A removable boat battery is closed for good by this upper half, which also carries its charging board and lets the angler pull it out. Heights are from the battery's floor, lengths from its middle. The lower half ends at 29 mm: 117 x 40 mm with 6.5 mm corners, and a lip 1.4 mm high set 1.1 mm in, topped by a 0.4 mm weld ridge. Up its front end, as far as the seam, runs a key rib 7 mm wide and 1.9 mm proud. The well round the battery widens to 118.7 x 41.7 mm at 59.5 mm, and has a keyway for that rib; a rib of the closed hatch stops at 67.6 mm over the middle. The board, 32 x 62 mm, hangs with its upper face at 53.6 mm from screws at 12.5 mm left, 19 mm forward and 12.5 mm right, 2 mm aft. Its USB-C port faces forward, centred at 50.4 mm, and needs room for a cable's moulded plug and a rubber cap. Splashes are likely. The yearly number is 16,000.

A charging port on an outer end would put its cap in the way of the well. So the lid is stepped: 35 mm high over the front 25 mm, and 62 mm behind. The port opens through the upright wall of the step, and cap and port stay inside the battery's outline.

It is injection moulded in ABS, so that it can be welded ultrasonically, with 2 mm walls and 1° of draft. A slide cores the 16 x 6.6 mm opening, wide enough for a cable's plug. A rebate 1.4 mm deep inside the rim fits over the lower half's lip.

Two bosses hold the board, and a thin prop supports it further aft. On top stands a grip 9 mm wide, 34 mm long and 5 mm high, cored from below. As drawn, before welding, it ends 0.6 mm under the hatch's rib. The weld melts the 0.4 mm ridge and lowers the lid by as much, which leaves 1 mm; the rib therefore keeps the battery on its plug. The step's inner corner is rounded 2.5 mm.

The part in CadQuery (millimetres):

```python
"""Pack lid."""

import math
import cadquery as cq

SMALL_PILOT = 1.7
PACK_L, PACK_W, PACK_H, PACK_STEP, PACK_LOW, PACK_SEAM, PACK_WALL = 117, 40, 62, 25, 35, 29, 2
KEY_H = 1.9
PACK_GRIP = 5
WELD_RIDGE = 0.4                   # the tub's energy director; the seam is drawn open by as much, as it is before the weld
PACK_BOARD_Y = 1
PACK_BOARD_Z = 53.6
PACK_HOLES = [(-12.5, -20), (12.5, 1)]


def outline(work, width, y0, y1, front, rear, inset=0):
    """A rounded plan with its own front and rear corner radii, set in by inset."""
    x, y0, y1 = width / 2 - inset, y0 + inset, y1 - inset
    front, rear = front - inset, rear - inset
    return (
        work.moveTo(-x + front, y0)
        .lineTo(x - front, y0)
        .tangentArcPoint((front, front))
        .lineTo(x, y1 - rear)
        .tangentArcPoint((-rear, rear))
        .lineTo(-x + rear, y1)
        .tangentArcPoint((-rear, -rear))
        .lineTo(-x, y0 + front)
        .tangentArcPoint((front, -front))
        .close()
    )


def slab(width, y0, y1, z0, z1, draft, front, rear, inset=0):
    """A plan raised from z0 to z1, narrowing towards z1 by the draft."""
    lower = outline(cq.Workplane("XY", origin=(0, 0, z0)), width, y0, y1, front, rear, inset)
    narrowed = inset + (z1 - z0) * math.tan(math.radians(draft))
    return outline(lower.workplane(offset=z1 - z0), width, y0, y1, front, rear, narrowed).loft(ruled=True)


def boss(x, y, top, root, d):
    """A screw boss of diameter d at its free end."""
    height = root - top
    return cq.Workplane(obj=cq.Solid.makeCone(
        d / 2, d / 2 + height * math.tan(math.radians(0.6)), height, cq.Vector(x, y, top)))


RISER_Y, PORT_Z = -PACK_L / 2 + PACK_STEP, PACK_BOARD_Z - 3.2


def pack_lid_form(depth):
    low = slab(PACK_W, -PACK_L / 2, PACK_L / 2, PACK_SEAM, PACK_LOW - depth, 1, 6.5, 6.5, depth)
    tall = slab(PACK_W, RISER_Y, PACK_L / 2, PACK_SEAM, PACK_H - depth, 1, 4.5, 6.5, depth)
    return low.faces(">Z").edges().fillet(3 - depth * 1.0).union(tall.faces(">Z").edges().fillet(3.5 - depth))


# the board lies face down, so its holes are mirrored in x
pack_screws = [(-x, y + PACK_BOARD_Y) for x, y in PACK_HOLES]

seam, cove = PACK_SEAM + WELD_RIDGE, 2.5
foot = (RISER_Y + 0.2 - cove, PACK_LOW + cove - 0.05)

# with its grip
grip = slab(9, -16, 18, PACK_H - 1, PACK_H + PACK_GRIP, 2, 3, 3).faces(">Z").edges().fillet(1.8)
lid = pack_lid_form(0).union(grip)

# the cove in the step
cove_fill = (
    cq.Workplane("YZ")
    .moveTo(foot[0], PACK_LOW - 0.5)
    .lineTo(RISER_Y + 1, PACK_LOW - 0.5)
    .lineTo(RISER_Y + 1, foot[1])
    .lineTo(foot[0] + cove, foot[1])
    .threePointArc(
        (foot[0] + cove * math.sqrt(0.5), foot[1] - cove * math.sqrt(0.5)),
        (foot[0], foot[1] - cove),
    )
    .close()
    .extrude(15, both=True)
)
lid = lid.union(cove_fill)

# the nub over the key rib
nub = slab(4.4, -PACK_L / 2 - KEY_H + 0.3, -PACK_L / 2 + 1.5, PACK_SEAM, PACK_SEAM + 3, 2, 1.2, 1.2)
lid = lid.union(nub.faces(">Z").edges().fillet(0.9))

# the hollow, the rebate at the seam, the open seam and the hollow of the grip
rebate = (
    cq.Workplane("XY", origin=(0, 0, PACK_SEAM))
    .box(PACK_W - 2, PACK_L - 2, seam + 1.4 - PACK_SEAM, centered=(True, True, False))
    .edges("|Z")
    .fillet(5.5)
)
below = cq.Workplane("XY", origin=(0, 0, PACK_SEAM - 1)).box(50, 130, seam - PACK_SEAM + 1, centered=(True, True, False))
lid = (
    lid.cut(pack_lid_form(PACK_WALL))
    .cut(rebate)
    .cut(below)
    .cut(slab(5, -14, 16, PACK_H - 3, PACK_H + 3, 2, 1.2, 1.2))
)

# the board's two bosses, and a prop further aft
for x, y in pack_screws:
    lid = lid.union(boss(x, y, PACK_BOARD_Z, PACK_H - 1, 4.6))
lid = lid.union(boss(0, 24, PACK_BOARD_Z, PACK_H - 1, 2))

# Room for the moulding of a USB-C plug, and a view of the charging lamp beside it.
usb_opening = (
    cq.Workplane("XY", origin=(0, RISER_Y + 1, PORT_Z))
    .box(16, 4, 6.6)
    .edges("|Y")
    .fillet(3)
)
pilots = (
    cq.Workplane("XY", origin=(0, 0, PACK_BOARD_Z))
    .pushPoints(pack_screws)
    .circle(SMALL_PILOT / 2)
    .extrude(PACK_H - PACK_WALL - PACK_BOARD_Z)
)
lid = lid.cut(usb_opening).cut(pilots)

result = lid
```
